This enclosure holds the motor drive of a welding positioner and rides on the side of its tilting head. The datum is the middle of its back, x toward the machine's front, y up.

- Head: four M6 screws at x -9 and 81, y -5 and 48. A cable gland, 21 mm across, enters at (46, -29).
- Circuit board: eight press-in standoffs, 4.2 mm holes, at x -55, 19 and 93 with y ±50, and at (-55, -4) and (93, 4). Its relays reach 58 mm from the back.
- Front panel: 206 x 140 mm, six M4 screws at x 0 and ±95, y ±62. Switches hang 26 mm behind it.
- Rear wall: mains inlet, 28 x 20 mm with screws 40 mm apart, and an M16 conduit fitting.
- Earth stud: M4.

Bench space allows 120 mm of depth. Expect grinding dust. We need 300 a year.

The panel sets the face at 206 x 140 mm. Relays and switches take 58 + 26 = 84 mm of depth, so I make the box 96 mm deep and keep 12 mm between them for wires.

It is one blank of 1.5 mm DC01, laser-cut with its openings and folded into a tray. The corners are welded with filler wire, which also fills the 3 mm reliefs at both ends of each seam and is ground flush. Left open, the front ones would give dust a way in of 1.5 x 3 mm beside each lip end. Metal on metal, the panel's joint would let dust in too, as the short walls offer it only the sheet's 1.5 mm edge. So I ask the panel's designer for a soft foam strip, 2 mm thick and 15 mm wide, stuck all round the panel's back and pierced for the screws. Squeezed to about 1 mm, it adds that much to the wires' 12 mm. A deep-drawn box would need a tool that 300 a year do not pay for.

The long walls turn in at the front as 14 mm lips. They stiffen the opening and carry square M4 weld nuts, 7 mm across, behind six 4.5 mm holes, because 1.5 mm sheet is too thin to tap. Press-in nuts would sit too near the edge: 6 mm from the lip's free edge, and the outer four 5 mm from its ends. An M4 press-in nut needs about 6.9 mm, or the edge bulges and the nut holds less. Welding does not spread the sheet, the nuts stay 1.5 mm inside the lip's ends, and the panel keeps its M4 screws. They go on once the lips are folded and before painting, with their threads plugged.

The gland's hole is 25 mm, so a rubber grommet can close the gap round the gland. Inlet and conduit both sit in the rear wall, away from the welder. The box is painted, except for a masked spot round the earth stud, where the earth terminal must sit on bare steel.

The model, in build123d:

```python
"""Control box."""

from build123d import *

SEAM_GAP = 0.2
LEFT_GLAND = (-20, 301)
BOX_Y = 26
BOX_Z = 330
BOX_W, BOX_H, BOX_DEPTH, BOX_T = 206, 140, 96, 1.5
BOX_LIP = 14
PANEL_SCREWS = [(x, y) for x in (-95, 0, 95) for y in (-62, 62)]
BOX_SCREWS = [(x, y) for x in (-9, 81) for y in (-5, 48)]
BOX_GLAND_AT, BOX_GLAND_HOLE = (BOX_Y - LEFT_GLAND[0], LEFT_GLAND[1] - BOX_Z), 25
EARTH_AT = (-82, -44)
INLET_AT = (35, 62)  # y and z on the rear wall; at full tilt the plug hangs beside the base
INLET_CUTOUT, INLET_SCREW_PITCH = (28, 20), 40  # IEC 60320 C14
CONDUIT_AT = (-10, 57)
CONDUIT_HOLE = 16.4
BOARD_AT = (19, 0)
BOARD_HOLES = [(x, y) for x in (-74, 0, 74) for y in (-50, 50)] + [(-74, -4), (74, 4)]
CLEARANCE = {3: 3.4, 4: 4.5, 5: 5.5, 6: 6.6, 8: 9, 10: 11}
STANDOFF_HOLE, STUD_HOLE = 4.2, 4
ON_FLOOR = (Align.CENTER, Align.CENTER, Align.MIN)
CUT = Mode.SUBTRACT


def outline(corners, plane=Plane.XY):
    """A polygon; a third number rounds that corner."""
    if sum(a[0] * b[1] - a[1] * b[0] for a, b in zip(corners, [*corners[1:], corners[0]])) < 0:
        corners = corners[::-1]
    with BuildSketch() as sketch:
        Polygon(*[c[:2] for c in corners], align=None)
        for x, y, radius in (c for c in corners if len(c) == 3 and c[2]):
            fillet(sketch.vertices().sort_by_distance((x, y, 0))[0], radius)
    return plane * sketch.sketch


def channel(width, height, t, plane, lip=0):
    """Section of a sheet folded to a U with an inner radius of one thickness; lips turn in at the top."""
    w = width / 2
    outer = [(w, 0, 2 * t), (w, height, 2 * t), (w - lip, height, 0)] if lip else [(w, 0, 2 * t), (w, height, 0)]
    inner = [(w - lip, height - t, 0), (w - t, height - t, t), (w - t, t, t)] if lip else [(w - t, height, 0), (w - t, t, t)]
    right = outer + inner
    return outline(right + [(-x, y, r) for x, y, r in right[::-1]], plane)


STANDOFFS = [(BOARD_AT[0] + x, BOARD_AT[1] + y) for x, y in BOARD_HOLES]
INLET_SCREWS = [(INLET_AT[0] + side * INLET_SCREW_PITCH / 2, INLET_AT[1]) for side in (-1, 1)]
BOX_WALL_SPAN, BOX_LIP_SPAN = BOX_H - 2 * BOX_T - 2 * SEAM_GAP, BOX_W - 4 * BOX_T

with BuildPart() as box:
    extrude(channel(BOX_H, BOX_DEPTH, BOX_T, Plane.YZ, BOX_LIP), BOX_LIP_SPAN / 2, both=True)
    extrude(channel(BOX_W, BOX_DEPTH, BOX_T, Plane.XZ), BOX_H / 2 - 2 * BOX_T, both=True)
    with Locations((0, 0, 2 * BOX_T)):  # the walls run on to the corner seams; the weld also fills the reliefs at their ends
        with GridLocations(0, BOX_H - BOX_T, 1, 2):
            Box(BOX_W, BOX_T, BOX_DEPTH - 4 * BOX_T, align=ON_FLOOR)
        with GridLocations(BOX_W - BOX_T, 0, 2, 1):
            Box(BOX_T, BOX_WALL_SPAN, BOX_DEPTH - 2 * BOX_T, align=ON_FLOOR)
    with BuildSketch():
        for places, d in ((BOX_SCREWS, CLEARANCE[6]), (STANDOFFS, STANDOFF_HOLE), ([BOX_GLAND_AT], BOX_GLAND_HOLE),
                          ([EARTH_AT], STUD_HOLE)):
            with Locations(*places):
                Circle(d / 2)
    extrude(amount=BOX_T, mode=CUT)
    with BuildSketch(Plane.XY.offset(BOX_DEPTH)):
        with Locations(*PANEL_SCREWS):  # a square M4 nut is welded behind each
            Circle(CLEARANCE[4] / 2)
    extrude(amount=-BOX_T, mode=CUT)
    with BuildSketch(Plane.YZ.offset(-BOX_W / 2)):
        with Locations(INLET_AT):
            RectangleRounded(*INLET_CUTOUT, 2)
        with Locations(*INLET_SCREWS):
            Circle(CLEARANCE[3] / 2)
        with Locations(CONDUIT_AT):
            Circle(CONDUIT_HOLE / 2)
    extrude(amount=BOX_T, mode=CUT)

result = box.part
```
